Under the tilting body of a calibration table hang an encoder and slip ring that need enclosing, and the same enclosure must carry a lid loaded with balance weights. The body's lower face, the datum, is a ring of 196 mm bore and 225 mm outside with eight M4 threads on a 215 mm circle; the lid seats 99 mm below it, centred by a 179.9 mm spigot, with six M4 screws on a 190 mm circle. Lid and weights come to 11 kg, and at full tilt speed pull with up to 165 N along the axis and 110 N across it, about 90 mm below the datum. The lid must come off while the cover stays on; 40 a year, indoors.

The cover is a tube with a flange at one end and a rim at the other, so it is turned from 6061-T6 tube and drilled from both ends.

The tube is 204 mm outside and 196.2 mm inside, a wall of 3.9 mm. Its bore matches the body's, so the encoder gets the full width.

The top flange is 225 mm across and 4 mm thick. Its eight M4 cap screws stand upright outside the tube with 2 mm to spare, within reach from below. The weights bend the joint with 110 x 0.09 = 10 N m, which adds about 23 N to the worst screw.

At the bottom the wall thickens inward to a rim, 8 mm high with a 180 mm bore. The bore centres the lid's spigot, and the rim is tapped through for the lid's six M4 screws. The lid therefore comes off without disturbing the cover.

CAD program (CadQuery, mm):

```python
"""Lower cover, the way up that it hangs. z = 0 is the table's tilt axis, 90 above the body's lower face."""

import cadquery as cq

SLIP = 0.1
REGISTER_D = 196  # bore of the body's lower face
SKIRT_D = 225
SKIRT_LOW = -90
LOWER_D, LOWER_FLANGE_T, LOWER_PCD, LOWER_END, LID_T = 204, 4, 215, -194, 5
LID_BORE = 180
LID_RIM = 8
LID_PCD = 190
THREAD = 4
CLEAR = 4.5
EDGE = 0.5  # chamfer of the outside corners

LID_Z = LOWER_END + LID_T
RIM_Z = LID_Z + LID_RIM
FLANGE_Z = SKIRT_LOW - LOWER_FLANGE_T

bore_r = LID_BORE / 2
lower_r = LOWER_D / 2
skirt_r = SKIRT_D / 2
register_r = REGISTER_D / 2 + SLIP

# A turned section, anticlockwise, as (radius, z)
LOWER_SECTION = [
    (bore_r, LID_Z + EDGE),
    (bore_r + EDGE, LID_Z),
    (lower_r - EDGE, LID_Z),
    (lower_r, LID_Z + EDGE),
    (lower_r, FLANGE_Z),
    (skirt_r - EDGE, FLANGE_Z),
    (skirt_r, FLANGE_Z + EDGE),
    (skirt_r, SKIRT_LOW - EDGE),
    (skirt_r - EDGE, SKIRT_LOW),
    (register_r + EDGE, SKIRT_LOW),
    (register_r, SKIRT_LOW - EDGE),
    (register_r, RIM_Z),
    (bore_r + EDGE, RIM_Z),
    (bore_r, RIM_Z - EDGE),
]

cover = cq.Workplane("XZ").polyline(LOWER_SECTION).close().revolve(360, (0, 0), (0, 1))

lower_holes = (
    cq.Workplane("XY", origin=(0, 0, FLANGE_Z))
    .polarArray(LOWER_PCD / 2, 22.5, 360, 8)
    .circle(CLEAR / 2)
    .extrude(LOWER_FLANGE_T)
)
rim_threads = (
    cq.Workplane("XY", origin=(0, 0, LID_Z))
    .polarArray(LID_PCD / 2, 0, 360, 6)
    .circle(THREAD / 2)
    .extrude(LID_RIM)
)

result = cover.cut(lower_holes).cut(rim_threads)
```
